We need a two-blade propeller that turns anticlockwise, seen from above, on a quadcopter of 1.1 kg. It should lift 9 N from an 11.1 V motor of 1,000 rpm/V at 15 A, and be efficient in hover. It sits on a flat collar, 11.5 mm across, and centres on a 5.00 mm shank that is plain for 6 mm above the collar; the thread for the clamping nut starts at 8 mm. A 12 mm washer presses on top. The motor's cap is 9 mm below the seat. Neighbouring propeller axes are 318 mm apart, and at least 50 mm must stay free between the discs. Students break them, so they must be cheap: 20,000 a year plus spares.

A large disc hovers on less power. The spacing allows 268 mm; I take the common 254 mm, which leaves 64 mm between discs, with 114 mm of pitch.

Glass-filled nylon, injection moulded, gives stiff blades at a low piece price. The blades thin from 4 mm at the root to 1.2 mm at the tip, and the chord is widest, about 24 mm, around mid-span. Sections have a round nose, a hollow underside and 4.5% camber. The trailing edge keeps a 0.5 mm land so that the mould fills. Pitch is eased off near the hub, where the full angle would stand the blade almost upright. The blades dip about 2 mm below the seat, well clear of the motor.

The hub is 8 mm high, so the washer lands where the thread starts. It is 12.5 mm across at mid-height and drafted both ways. The bore is reamed to 5.03 mm, which holds the propeller within 0.015 mm of centre.

The model, in CadQuery:

```python
"""Propeller CCW."""

from math import pi, sqrt
import cadquery as cq

PITCH, HUB_D, HUB_H = 114, 12.5, 8
HUB_BORE = 5.03                                 # reamed, to centre on the collet's plain shank
CAMBER = 0.045                                  # share of the chord
LAND = 0.5                                      # on the trailing edge
AEROFOIL = [(0, 0, 0), (0.03, 0.15, 0.48), (0.12, 0.5, 0.83), (0.3, 0.94, 1), (0.5, 0.97, 0.89), (0.75, 0.66, 0.63), (1, 0, 0)]  # shares of chord, camber and thickness
BLADE = [(3.5, 4.4, -4.4, 4, 5.4), (13, 5.8, -4, 3.7, 6), (22, 7.5, -3.8, 3.3, 6.5), (33, 9.2, -6.5, 3, 6.8),
         (45, 10.8, -10.8, 2.7, 6.8), (58, 11.8, -12.6, 2.5, 6.8), (75, 12.2, -12.3, 2.2, 6.8), (95, 11, -10.6, 1.8, 6.8),
         (111, 8.7, -8.2, 1.5, 6.8), (122, 6.3, -5.8, 1.3, 6.8), (127, 3.6, -3.2, 1.2, 6.8)]


def blade_line(row, side=0):
    """Points on a section's back (side 1), camber line (0) or face (-1), from the nose. The pitch is eased off into the hub."""
    r, lead, trail, thick, z = row
    chord, slope = lead - trail, min(PITCH / (2 * pi * r), 0.25 + r / 60)
    return [(lead - u * chord, z + (c * CAMBER - u * slope) * chord + side * (t * thick + u ** 3 * LAND) / 2) for u, c, t in AEROFOIL]


def blade_section(row):
    """A round nose, a thin tail and a hollow underside."""
    back, face, steps = blade_line(row, 1), blade_line(row, -1), [sqrt(u) for u, _, _ in AEROFOIL]
    return (
        cq.Workplane("YZ", origin=(row[0], 0, 0))
        .spline(back[:0:-1] + face, parameters=[-s for s in steps[:0:-1]] + steps)
        .close()
        .val()
    )


def make_propeller_ccw():
    sections = [blade_section(row) for row in BLADE]
    blade = cq.Workplane(obj=cq.Solid.makeLoft(sections))
    hub = (
        cq.Workplane("XZ")
        .polyline([(0, 0), (HUB_D / 2 - 0.1, 0), (HUB_D / 2, HUB_H / 2), (HUB_D / 2 - 0.1, HUB_H), (0, HUB_H)])
        .close()
        .revolve(360, (0, 0), (0, 1))
    )
    bore = cq.Workplane("XY").circle(HUB_BORE / 2).extrude(HUB_H)
    return hub.union(blade).union(blade.rotate((0, 0, 0), (0, 0, 1), 180)).cut(bore)


result = make_propeller_ccw()
```
